Each end of a toy's crankshaft needs a crank with a throw of 2.2 mm, which carries a leg and pulls two links at 100 rpm. Distances run outward from the toy's middle plane. The shaft is a steel hexagon, 2.0 mm across flats, and ends at 16.0 mm. The body's split bush has a 4.55 mm bore from about 12 to 15.2 mm, and the crank must not slip out through it. The links' eyes, with 4.35 mm bores, fill 17.8 to 21.6 mm. A leg's hub snaps on from 21.8 to 25.7 mm; its bore is 4.3 mm, then 3.6 mm, and widens to 4.6 mm at 24.8 mm. The foot, 38.6 mm out, bears 5 N, mostly while the pin is low. Forced legs put up to 20 mN m on the crank. The order is 200,000 a year.

Bearing, web and snap pin come as one acetal moulding, which runs dry in the bush and under the eyes.

The journal is 4.4 mm thick. Its hexagonal bore keys the shaft by the flats, and the shaft's corners bite in to hold it endways. A 6 mm collar just inside the bush stops the crank from being pulled out.

The web is 6 mm wide and fills the room up to the first link. From it stands the pin, with a 4.2 mm stub for both links and the hub's mouth, then a 3.5 mm neck and barbs.

The slot that lets the barbs close lies along the throw. With the pin low it stands upright, and 5 N x 20.6 mm gives about 23 MPa. With the slot level the two prongs would bend separately, at about 57 MPa, which is near yield and needs a test.

The part in FreeCAD (millimetres):

```python
"""Crank."""

import math

import FreeCAD as App
import Part
from FreeCAD import Vector

rib = 1.0
gap = 0.1  # round a piece that is shut in
throw = 2.2
layer = 2.0
web_x, inner_x = 15.4, 17.8
web_w, crank_web_t = 6, inner_x - gap - web_x
outer_x = inner_x + layer
leg_x = outer_x + layer
eye_d = 6.5
barb_h, barb_length = 0.35, 1
hub_pin_d, hub_slot, hub_slot_depth = 3.5, 1, 7.9
hub_stub_d = hub_pin_d + 2 * barb_h
hub_length = 3.9
hub_step = 1.1
pin_proud = 0.2
hub_seat = hub_length + pin_proud - barb_length - gap  # the length that bears
pin_tip_x = leg_x + hub_length + pin_proud
shaft_af, shaft_length, corner_press = 2, 32, 0.2  # the hexagon's corners bite into the cranks
journal_d, journal_x, crank_collar_d, crank_collar_x = 4.4, 9.5, 6, 11.6


def snap_pin(d, barb, neck, stub_d, stub, cone):
    """A pin along z that ends at z = 0 in an oval barb, with a ramp each way; pinched along y, the barb passes the bore."""
    sections = [Part.Wire(Part.Circle(Vector(0, 0, -barb_length), Vector(0, 0, 1), d / 2).toShape())]
    for z, across, along in ((-0.8, 0, barb), (-0.65, 0, barb), (0, -0.15, -0.1)):
        oval = Part.Ellipse(Vector(0, d / 2 + along, z), Vector(-d / 2 - across, 0, z), Vector(0, 0, z))
        sections.append(Part.Wire(oval.toShape()))
    tip = Part.makeLoft(sections, True, True)
    root = -barb_length - neck
    return tip.fuse([
        Part.makeCylinder(d / 2, neck, Vector(0, 0, root)),
        Part.makeCone(stub_d / 2, d / 2, cone, Vector(0, 0, root)),
        Part.makeCylinder(stub_d / 2, stub, Vector(0, 0, root - stub)),
    ])


def hub_pin(root_x):
    """The snap pin under a leg's hub, which begins so far from the robot's middle."""
    return snap_pin(hub_pin_d, barb_h, hub_seat + gap - hub_step, hub_stub_d, leg_x + hub_step - root_x, barb_h)


def pin_split(width, depth):
    """The slot in a snap pin, open along x and round at its root."""
    x, r = -eye_d / 2, width / 2
    a, b = Vector(x, -r, r - depth), Vector(x, r, r - depth)
    c, d = Vector(x, r, width), Vector(x, -r, width)
    profile = Part.Wire([
        Part.Arc(a, Vector(x, 0, -depth), b).toShape(),
        Part.LineSegment(b, c).toShape(),
        Part.LineSegment(c, d).toShape(),
        Part.LineSegment(d, a).toShape(),
    ])
    return Part.Face(profile).extrude(Vector(eye_d, 0, 0))


def hex_hole(depth):
    """From z = 0 up, with a lead-in: the flats key the crankshaft, the corners grip it."""
    apothem = shaft_af / 2 + 0.01
    r = apothem / math.cos(math.pi / 6) - 0.01 - corner_press / 2
    half = math.pi / 6 - math.acos(apothem / r)  # half the angle of a rounded corner

    def on_circle(angle):
        return Vector(r * math.cos(angle), r * math.sin(angle), 0)

    edges = []
    for i in range(6):
        corner = i * math.pi / 3
        end = on_circle(corner + half)
        edges.append(Part.Arc(on_circle(corner - half), on_circle(corner), end).toShape())
        edges.append(Part.LineSegment(end, on_circle(corner + math.pi / 3 - half)).toShape())
    hole = Part.Face(Part.Wire(edges)).extrude(Vector(0, 0, depth))
    return hole.fuse(Part.makeCone(shaft_af / 2 + 0.35, shaft_af / 2 - 0.2, 0.55))


def make_crank():
    """z is the distance from the robot's middle; the pin stands toward +x."""
    r = web_w / 2
    a, b = Vector(throw, -r, web_x), Vector(throw, r, web_x)
    c, d = Vector(0, r, web_x), Vector(0, -r, web_x)
    outline = Part.Wire([
        Part.Arc(a, Vector(throw + r, 0, web_x), b).toShape(),
        Part.LineSegment(b, c).toShape(),
        Part.Arc(c, Vector(-r, 0, web_x), d).toShape(),
        Part.LineSegment(d, a).toShape(),
    ])
    web = Part.Face(outline).extrude(Vector(0, 0, crank_web_t))

    journal = Part.makeCylinder(journal_d / 2, web_x - journal_x, Vector(0, 0, journal_x))
    journal = journal.makeChamfer(0.3, [e for e in journal.Edges if e.CenterOfMass.z < journal_x + 0.01])

    # a collar inside the shells keeps the crank on its shaft
    collar = Part.makeCylinder(crank_collar_d / 2, rib, Vector(0, 0, crank_collar_x - rib))

    pin_tip = Vector(throw, 0, pin_tip_x)
    pin = hub_pin(web_x + crank_web_t).translated(pin_tip)
    crank = web.fuse([journal, collar, pin]).removeSplitter()
    crank = crank.cut(pin_split(hub_slot, hub_slot_depth).translated(pin_tip))
    return crank.cut(hex_hole(shaft_length / 2 - journal_x).translated(Vector(0, 0, journal_x)))


result = make_crank()
Part.show(result)
```
